- Carries the type marking on each long side of a small model aircraft servo and covers a case joint against dust.
- Side face: 19.8 mm long and nearly flat, from z 0 at the base to z 15.8, where mounting ears begin.
- Joint to cover: at z 7.9, over most of the side. Both case parts are plastic.
- A bevel cuts the face's lower corner at one end, 3.9 mm long and 2.5 mm high.
- The servo drops into an airframe opening with 0.15 mm of room on each side.
- Handled by builders, in dry to damp air.
- Two per servo, 200,000 a year.

The 0.15 mm gap to the airframe sets the thickness. Self-adhesive PET film 0.08 mm thick leaves 0.07 mm on each side, and it does not soften in damp air as paper would.

The outline is 16.2 x 10.2 mm. With its top edge 0.2 mm below the ears, the label reaches 2.5 mm past the joint onto the lower case part and stays well above the bevel. It leaves 1.8 mm free at each end of the face, so placing it by hand needs no great accuracy lengthwise. Upward there is only 0.2 mm to spare, too little to judge by eye, so the label is laid against a straight ledge in a simple jig that locates the servo by the underside of its ears.

The corners have a 1.0 mm radius, because square ones lift first when the servo is pushed through the opening. A steel-rule die cuts the whole outline in one stroke.

The part in CadQuery (millimetres):

```python
"""Label, drawn flat: length along x, height along y, adhesive face at z = 0.

The origin is the middle of that face, which sits at z 10.5 on the servo.
"""

import cadquery as cq

LABEL_L = 16.2
LABEL_H = 10.2
LABEL_R = 1.0
LABEL_T = 0.08


def make_label():
    return (
        cq.Workplane("XY")
        .rect(LABEL_L, LABEL_H)
        .extrude(LABEL_T)
        .edges("|Z")
        .fillet(LABEL_R)
    )


result = make_label()
```
